Design the outer shell of a pool crawler, which works in full sun and chlorinated water. From the floor under the centre, with x across, y along the travel and z up, it stands on a bowed deck, 316 x 343 mm, at z 94.5, between side plates at x ±158. Two filter baskets, 208 x 72 mm and centred on y ±107, must lift straight out, and each has a lid that hinges on 3 mm pins at y ±58.5, z 214.7. Unfiltered water must not slip past a shut lid. A propeller, 62.8 mm in diameter, turns on the z axis from z 178 to 198 and blows upward through a 76 mm grille seated at z 204. An 11 mm cable leaves through an M20 gland at x -70. A handle spigot, 21 mm in diameter, enters each side at z 186, but the lifting load bypasses the shell. Two screws of each side plate pass through the shell's side at y ±104, z 98.5. A separate panel closes an opening in each end, 196 mm wide at the deck and 172 mm at z 130, and a vented cap, 42 mm across, covers a second port at x +70. Yearly need: 10,000.

Sun decides the material: ASA keeps its colour and toughness where ABS would chalk. The shell is one injection moulding with 2.5 mm walls, and a bridge across the middle carries the outlet and the cable gland.

The duct is part of the moulding, so one piece fewer decides the propeller's gap. It tapers from 66 mm at the grille's seat to 65 mm near its foot, which leaves about 1.3 mm round the blades. Above the grille it opens into a 94 mm funnel.

Both lid openings are large enough for the mould's cavity to reach in and shut on the core. The ledges and catch barbs therefore need no slides; only the holes in the side walls, and the raised ring round each spigot's hole, do. A gutter under each hinge gives the lid's rear edge room to swing, and its front wall blocks unfiltered water, all but the little that passes a small notch for trapped air. The wall ends 0.05 mm under the shut lid, and the ledge runs on at that height round each hinge ear to the gutter. A wall 0.3 mm under the lid, and strips that dip beside the ears and take the ledge 1.4 to 3 mm below the lid for some 16 mm, would together leave about 160 mm² open per lid, six times the notch. So the strips stay level, and the slit that remains there, 0.05 mm by some 310 mm, comes to about 16 mm², a tenth of that. A second port at x +70 mirrors the gland's.

CAD program (CadQuery, mm):

```python
"""Body."""

import math
import cadquery as cq

WALL = 2.5
DRAFT = 1.0
PIN_DRAFT = 0.6  # ribs, bosses and bores
SHUT_OFF = 4  # the lean of edges along which a mould's halves shut on each other
COVE = 1.2
RIB_COVE = 0.8
CLEAR = {2.9: 3.4, 3.5: 4.0, 4.0: 4.5, 4.2: 4.7}
CLIP_W = 8
PIN_D = 3
DECK_Z = 94.5
PLATE_X = 158
PLATE_SCREWS = [(s * y, z) for s in (1, -1) for y, z in ((20, 27), (80, 27), (104, 98.5))]  # y, z; only the pair above the deck passes through the body
BODY_ROWS = [(85, 171.8, 132, 153.5, 158.1, 122), (159, 170.3, 128, 151, 156.8, 112), (181, 167, 126, 148, 156.3, 106), (201, 153, 126, 138, 155.9, 98), (207.5, 141, 130, 128.5, 155.6, 90), (219, 52, 141, 50, 150.5, 30)]
TOP_Z = BODY_ROWS[-1][0]
BRIDGE_Y = 54
LID_EDGE = [(105, 159, 8), (126, 185, 130), (137, 209, 20), (139, 240, 0)]  # x, z, radius
LID_EAR_X, LID_EAR_Y, LID_GAP, LEDGE = 142, 68, 0.6, 6
HINGE_Y = 58.5
HINGE_Z = 214.7
GUTTER_Y, GUTTER_Z, GUTTER_WALL = 63, 210.2, 2
CATCH_X, CATCH_Y, CATCH_W, CATCH_Z, CATCH_BARB = 129, 100, 16, 187, 1.0
CATCH_ROOT = 206
PANEL_EDGE = [(99, 91, 1), (86, 130, 7)]
FUNNEL_D, GRILLE_D, GRILLE_Z, GRILLE_H = 94, 76, 204, 7
DUCT_D = 66
DUCT_Z = 174
GRILLE_CATCH = 10
PORT_X, PORT_D, GLAND_PAD, CAP_PAD, CAP_D = 70, 20.4, 4, 1, 42
BLEED_W, BLEED_H = 8, 3  # notches that let the air out as the crawler sinks
PIVOT_Z = 186
HANDLE_T = 44
SPIGOT_D = 21
ALONG_X = "YZ"
ALONG_Y = "XZ"  # x across, z up; heights run toward -y


def slope(angle):
    return math.tan(math.radians(angle))


def mirrored(half):
    """The corners of a whole outline from those on its right side."""
    return [*half, *((-x, *rest) for x, *rest in reversed(half) if x)]


def outline(corners, inset=0.0, plane="XY", height=0.0):
    """A closed outline through corners (x, y, radius), moved inward by inset, at a height above the plane."""
    points = [cq.Vector(x, y) for x, y, _ in corners]
    sense = math.copysign(1, sum(a.cross(b).z for a, b in zip(points, points[1:] + points[:1])))
    bends = []
    for k, point in enumerate(points):
        come, go = (point - points[k - 1]).normalized(), (points[(k + 1) % len(points)] - point).normalized()
        turn = math.atan2(come.cross(go).z, come.dot(go))
        left = cq.Vector(-(come + go).y, (come + go).x).normalized()
        point = point + left * (sense * inset / math.cos(turn / 2))
        radius = max(corners[k][2] - inset * sense * math.copysign(1, turn), 0.4) if corners[k][2] else 0
        reach = radius * math.tan(abs(turn) / 2)
        bends.append((point - come * reach, point + left * math.copysign(radius / math.cos(turn / 2) - radius, turn), point + go * reach))
    path = cq.Workplane(plane).workplane(offset=height).moveTo(bends[-1][2].x, bends[-1][2].y)
    for start, middle, end in bends:
        path = path.lineTo(start.x, start.y)
        if (end - start).Length > 1e-6:
            path = path.threePointArc(middle, end)
    return path.close()


def oblong(x0, x1, y0, y1):
    return [(x1, y0, 0), (x1, y1, 0), (x0, y1, 0), (x0, y0, 0)]


def lofted(wires):
    return cq.Workplane(obj=cq.Solid.makeLoft(wires, True))


def drafted(corners, start, end, angle=DRAFT):
    """The outline drawn from start to end, narrowing by the angle."""
    return lofted([outline(corners, height=start).val(), outline(corners, abs(end - start) * slope(angle), height=end).val()])


def prism(corners, start, end, inset=0.0, plane="XY"):
    return outline(corners, inset, plane, start).extrude(end - start)


def post(x, d, start, end, angle):
    """A round boss or pocket that is d across at its end and widens toward its start."""
    length = end - start
    return cq.Workplane(obj=cq.Solid.makeCone(d / 2 + length * slope(angle), d / 2, length, cq.Vector(x, 0, start)))


def bore(at, d, start, end, plane="XY"):
    return cq.Workplane(plane).workplane(offset=start).center(*at).circle(d / 2).extrude(end - start)


def turned(profile):
    """The solid of revolution about z with this (radius, z) profile."""
    return cq.Workplane("XZ").polyline(profile).close().revolve(360, (0, 0, 0), (0, 1, 0))


def both_ways(shape):
    """The crawler is the same both ways round."""
    return shape.union(shape.rotate((0, 0, 0), (0, 0, 1), 180))


def body_plan(z, front, bow_x, bow_y, side_x, side_y):
    """The body seen from above: bowed ends, round corners, straight sides."""
    corner_y = bow_y - (side_x - bow_x) * 2 * (front - bow_y) / bow_x
    path = cq.Workplane("XY", origin=(0, 0, z)).moveTo(side_x, -side_y)
    for s in (1, -1):
        path = (
            path.lineTo(s * side_x, s * side_y)
            .bezier([(s * side_x, s * corner_y), (s * bow_x, s * bow_y)], includeCurrent=True)
            .bezier([(0, s * (2 * front - bow_y)), (-s * bow_x, s * bow_y)], includeCurrent=True)
            .bezier([(-s * side_x, s * corner_y), (-s * side_x, s * side_y)], includeCurrent=True)
        )
    return path.close().val()


def body_form(depth=0.0):
    """The body's outer shape, or the shape that lies depth under its skin."""
    spine = [cq.Vector(row[1], row[0]) for row in BODY_ROWS] + [cq.Vector(0, TOP_Z)]
    inward = [cq.Vector(a.y - b.y, b.x - a.x).normalized() for a, b in zip(spine, spine[1:])]
    shifts = [cq.Vector(-1, 0)] + [(a + b) * (1 / (1 + a.dot(b))) for a, b in zip(inward, inward[1:])]
    return lofted([
        body_plan(z + s.y * depth, front + s.x * depth, bow_x - depth * 0.3, bow_y + s.x * depth, side_x - depth, side_y + s.x * depth / 2)
        for (z, front, bow_x, bow_y, side_x, side_y), s in zip(BODY_ROWS, shifts)
    ])


def lid_zone(inset, start):
    """What lies inside the front lid's edge, from y = -start forward."""
    return prism(mirrored(LID_EDGE), start, 200, inset, ALONG_Y)


def lid_ears(inset, start):
    return prism(oblong(-LID_EAR_X + inset, LID_EAR_X - inset, -LID_EAR_Y + inset, -start), 200, 230)


def lid_opening(inset, start):
    """What lies inside the edge of the front lid and its ears, from y = -start forward."""
    return lid_zone(inset, start).union(lid_ears(inset, start))


def panel_zone(inset):
    return prism(mirrored(PANEL_EDGE), 120, 200, inset, ALONG_Y)


def knuckle(start, end, radius):
    """A hinge boss that runs up into the skin."""
    lean = 10 * slope(2)
    return prism([(-HINGE_Y + radius, HINGE_Z - radius, radius - 0.3), (-HINGE_Y + radius + lean, HINGE_Z + 6, 0), (-HINGE_Y - radius - lean, HINGE_Z + 6, 0), (-HINGE_Y - radius, HINGE_Z - radius, radius - 0.3)], start, end, plane=ALONG_X)


def gutter():
    """The room in which a lid's rear edge swings. Its front wall ends 0.05 under the shut lid, level with the ledge, so that only a little water passes the filter by."""
    lean, reach = (TOP_Z - GUTTER_Z) * slope(PIN_DRAFT), LID_EAR_X + LID_GAP
    rear, front = -BRIDGE_Y, -GUTTER_Y
    return prism([(rear + lean, 2 * TOP_Z - GUTTER_Z, 0), (front - lean, 2 * TOP_Z - GUTTER_Z, 0), (front + lean, GUTTER_Z, COVE), (rear - lean, GUTTER_Z, COVE)], -reach, reach, plane=ALONG_X)


def gutter_wall():
    """What lies round the gutter; its rear runs into the bridge with a round corner."""
    lean, reach = (TOP_Z - GUTTER_Z) * slope(PIN_DRAFT), LID_EAR_X + LID_GAP + GUTTER_WALL
    rear, front, floor, under = GUTTER_WALL - BRIDGE_Y, -GUTTER_Y - GUTTER_WALL, GUTTER_Z - GUTTER_WALL, TOP_Z - WALL
    corners = [(rear, under - 0.1, COVE), (rear + 4, under + 0.3, 0), (rear + 4, TOP_Z, 0), (front + lean, TOP_Z, 0), (front, floor, COVE + GUTTER_WALL), (rear - lean, floor, COVE + GUTTER_WALL)]
    return prism(corners, -reach, reach, plane=ALONG_X)


def gutter_bleed():
    """The notch in the gutter's front wall, at the highest place under the lid."""
    return drafted(oblong(-BLEED_W / 2, BLEED_W / 2, -GUTTER_Y - GUTTER_WALL - 1, -GUTTER_Y + 1), TOP_Z, HINGE_Z - BLEED_H)


def catch_way(s):
    """The notch in the ledge by which a lid's catch passes."""
    return drafted(oblong(*sorted((s * 115, s * (CATCH_X + 0.85))), -CATCH_Y - CATCH_W - 2, -CATCH_Y + CATCH_W - 5), TOP_Z, CATCH_Z, PIN_DRAFT)


def keeper(s, inner, outer, foot):
    """The tab under the ledge that carries a barb, from inner to outer along x. Its edges lean in toward its foot."""
    half = CATCH_W / 2
    top, low = half + (TOP_Z - CATCH_ROOT) * slope(SHUT_OFF), half - (CATCH_ROOT - foot) * slope(SHUT_OFF)
    edges = prism([(y - CATCH_Y, z, 0) for y, z in mirrored([(low, foot), (top, TOP_Z)])], -150, 150, plane=ALONG_X)
    return edges.intersect(drafted(oblong(*sorted((s * inner, s * outer)), -CATCH_Y - CATCH_W, -CATCH_Y + CATCH_W), TOP_Z + 1, foot - 1, PIN_DRAFT))


def catch_barb(s):
    """A detent with a ramp each way: a push shuts the lid, and 15 to 20 N at its lip free it."""
    tip = CATCH_X - CATCH_BARB
    corners = [(CATCH_X + 1.2, 8), (tip, 3.6), (tip, 2.95), (CATCH_X + 0.35, 1.8), (CATCH_X + 1.2, 1.8)]
    return prism([(s * x, CATCH_Z + z, 0) for x, z in corners], CATCH_Y - 2.5, CATCH_Y + 3.5, plane=ALONG_Y)


def outlet_profile():
    """Funnel, grille seat and duct, from the top down."""
    return [(FUNNEL_D / 2 + 1, TOP_Z + 1), (GRILLE_D / 2 + 0.1, GRILLE_Z + GRILLE_H), (GRILLE_D / 2, GRILLE_Z), (DUCT_D / 2, GRILLE_Z), (DUCT_D / 2 - 0.5, DUCT_Z + 1)]


def grille_windows():
    """Where the grille's two clips pass through its seat."""
    ring = turned([(r, z) for r, z in ((DUCT_D / 2 + WALL + 0.2, GRILLE_Z + 1), (GRILLE_D / 2 - 0.05, GRILLE_Z + 1), (GRILLE_D / 2 - 0.05, GRILLE_Z - WALL - 1), (DUCT_D / 2 + WALL + 0.2, GRILLE_Z - WALL - 1))])
    clips = drafted(oblong(-50, 50, -CLIP_W / 2 - 0.4, CLIP_W / 2 + 0.4), GRILLE_Z + 2, GRILLE_Z - 5, PIN_DRAFT)
    return ring.intersect(clips).rotate((0, 0, 0), (0, 0, 1), 90)


def make_room():
    ledge = lid_opening(-WALL, GUTTER_Y + 1).cut(body_form(2 * WALL))  # the ledge, which runs into the gutter's front wall
    return body_form(WALL).cut(both_ways(ledge))


def make_inner():
    inner = turned([(0, TOP_Z - 1), (FUNNEL_D / 2 + 2.5, TOP_Z - 1), (GRILLE_D / 2 + WALL, GRILLE_Z + GRILLE_H - 1.2), (GRILLE_D / 2 + WALL - 0.25, GRILLE_Z - GRILLE_CATCH), (GRILLE_D / 2 + 0.1, GRILLE_Z - GRILLE_CATCH), (GRILLE_D / 2, GRILLE_Z - WALL), (DUCT_D / 2 + WALL, GRILLE_Z - WALL), (DUCT_D / 2 + WALL - 0.5, DUCT_Z), (0, DUCT_Z)])
    inner = inner.edges("%CIRCLE").filter(lambda e: abs(e.Center().z - (GRILLE_Z - WALL)) < 0.01).fillet(RIB_COVE)
    inner = inner.union(both_ways(gutter_wall().intersect(body_form(1))))
    for s in (1, -1):
        inner = inner.union(both_ways(knuckle(s * (LID_EAR_X + LID_GAP), s * PLATE_X, 4).intersect(body_form(1))))
        inner = inner.union(both_ways(keeper(s, CATCH_X - 0.5, CATCH_X + 3, CATCH_Z + 1.5).intersect(body_form(3.5))))
    return inner


def make_body():
    body = body_form()
    for x, height in ((-PORT_X, GLAND_PAD), (PORT_X, CAP_PAD)):
        body = body.union(post(x, CAP_D + 3 - height, TOP_Z - 1, TOP_Z + height, 20))
    handle_ring = cq.Workplane(ALONG_X, origin=(154.5, 0, PIVOT_Z)).circle(HANDLE_T / 2).circle((HANDLE_T - 5) / 2).extrude(PLATE_X - 0.2 - 154.5)
    body = (
        body.union(both_ways(handle_ring))
        .cut(make_room())
        .cut(both_ways(lid_zone(LEDGE, HINGE_Y)))
        .cut(both_ways(panel_zone(-0.3)))
        .union(make_inner())
        .cut(both_ways(lid_opening(-LID_GAP, HINGE_Y).cut(body_form(WALL + 0.05))))  # levels the ledge and the gutter's front wall under the lid
    )
    body = body.edges("%CIRCLE").filter(lambda e: GRILLE_Z + 1 < e.Center().z < TOP_Z - 2 and e.radius() > GRILLE_D / 2).fillet(COVE)
    for notch in (catch_way(1), catch_way(-1), gutter(), gutter_bleed()):
        body = body.cut(both_ways(notch))
    body = body.cut(grille_windows())
    for s in (1, -1):
        body = body.union(both_ways(catch_barb(s)))

    outlet = turned([(0, TOP_Z + 1), *outlet_profile(), (DUCT_D / 2 + 0.3, DUCT_Z - 0.2), (0, DUCT_Z - 0.2)])
    outlet = outlet.edges("%CIRCLE").filter(lambda e: abs(e.radius() - GRILLE_D / 2) < 0.01).fillet(RIB_COVE)
    body = body.cut(outlet)

    gland_pocket = post(-PORT_X, 33, TOP_Z - WALL - 1, TOP_Z + GLAND_PAD - WALL, 20).faces(">Z").edges().fillet(COVE)
    body = body.cut(gland_pocket)
    for x in (PORT_X, -PORT_X):
        body = body.cut(bore((x, 0), PORT_D, TOP_Z - 5, TOP_Z + 6))
    for at, d in body_holes():
        body = body.cut(both_ways(bore(at, d, 140, 165, ALONG_X)))
    return body.cut(prism(oblong(-200, 200, -200, 200), 70, DECK_Z))


def body_holes():
    """Through each side wall: the handle's spigot, two screws and two hinge pins."""
    return [((0, PIVOT_Z), SPIGOT_D + 0.5), *((at, CLEAR[3.5]) for at in PLATE_SCREWS if at[1] > DECK_Z), *(((s * HINGE_Y, HINGE_Z), PIN_D) for s in (1, -1))]


result = make_body()
```
